At the end of a robot's limb, a small servo sits in an open frame, and this part closes the frame and holds the servo. Measured from the servo's axis with x toward the foot, the frame's face runs from x = -47 to 52 and is 34 mm wide. It has M3 threads at x = -43, 18 and 47.5, y = ±12, and 3 mm dowels at x = -43 and 18 on the centre line. The servo has M2.5 threads at x = -32 and -17, y = ±9. An acetal bush with a 25.08 mm outside goes on the servo's axis and brings up to 500 N from the toes, when one of them alone holds up a leaning robot. On some limbs an M4 screw passes at x = 30. The toe's bar sweeps across the outside, 4 mm from the frame's face. Eight a year, for dry use.

Everything here lies in one plane and only 4 mm is free outside the frame, which suits a flat sheet part. I cut it by laser from 2.5 mm 5052-H32, leaving 1.5 mm to the moving bar.

No screw head may stand in that gap, so the six M3 and four M2.5 holes are countersunk. An M3 head's cone is 1.7 mm deep and fits within the sheet.

The 25 mm hole takes the bush with a press. A load of 500 N on 25 × 2.5 mm is 8 MPa, so the sheet needs no boss. That hole decides how well the toe's axis lines up with the frame, so it is reamed in a jig together with the two 3.02 mm dowel holes.

The outline is 99 × 34 mm with 2 mm corners. There is a 4.5 mm hole for the M4 screw, and a 7 × 12 mm window between the servo's screws.

The model, in CadQuery:

```python
"""Tip plate. x runs from the limb's knee toward the foot, so the servo's axis stands at x = 310. The outside is the lower face, z = -20; the upper one, z = -17.5, lies on the frame."""

import cadquery as cq

ANKLE = 310  # knee to toe axis
CLEAR = {2: 2.4, 2.5: 2.9, 3: 3.4, 4: 4.5}
DOWEL_SLIP = 3.02
TIP_X, TIP_HALF, TIP_Z, TIP_PLATE = (263, 362), 17, (-17.5, 20), 2.5
SERVO_X = (273, 322)
BUSH_SEAT = 25
TIP_BAYS = (SERVO_X[0] - 2, SERVO_X[1] + 2), (SERVO_X[1] + 10, TIP_X[1] - 14)
SERVO_SCREWS = ((278, -9), (278, 9), (293, -9), (293, 9))
TIP_SCREWS = [(x, y) for x in (267, 328, 357.5) for y in (-12, 12)]
TIP_DOWELS = [(x, 0) for x, _ in TIP_SCREWS[:4:2]]
PAD_X = sum(TIP_BAYS[1]) / 2


def rounded_rectangle(x, y, z, radius):
    """A block between the given limits, with its upright edges rounded."""
    return (
        cq.Workplane("XY", origin=(sum(x) / 2, sum(y) / 2, z[0]))
        .box(x[1] - x[0], y[1] - y[0], z[1] - z[0], centered=(True, True, False))
        .edges("|Z")
        .fillet(radius)
    )


z = (TIP_Z[0] - TIP_PLATE, TIP_Z[0])
plate = (
    rounded_rectangle(TIP_X, (-TIP_HALF, TIP_HALF), z, 2)
    .faces("<Z")
    .workplane(origin=(0, 0, 0))
    .pushPoints([(ANKLE, 0)])
    .hole(BUSH_SEAT)
    .faces("<Z")
    .workplane(origin=(0, 0, 0))
    .pushPoints([(PAD_X, 0)])
    .hole(CLEAR[4])
    .faces("<Z")
    .workplane(origin=(0, 0, 0))
    .pushPoints(TIP_DOWELS)
    .hole(DOWEL_SLIP)
)
# clearance holes for ISO 10642 heads
for size, points in ((3, TIP_SCREWS), (2.5, SERVO_SCREWS)):
    plate = (
        plate.faces("<Z")
        .workplane(origin=(0, 0, 0))
        .pushPoints(points)
        .cskHole(CLEAR[size], 2.24 * size, 90)  # flush, since the toe bar sweeps over them
    )

result = plate.cut(rounded_rectangle((282, 289), (-6, 6), z, 3))
```
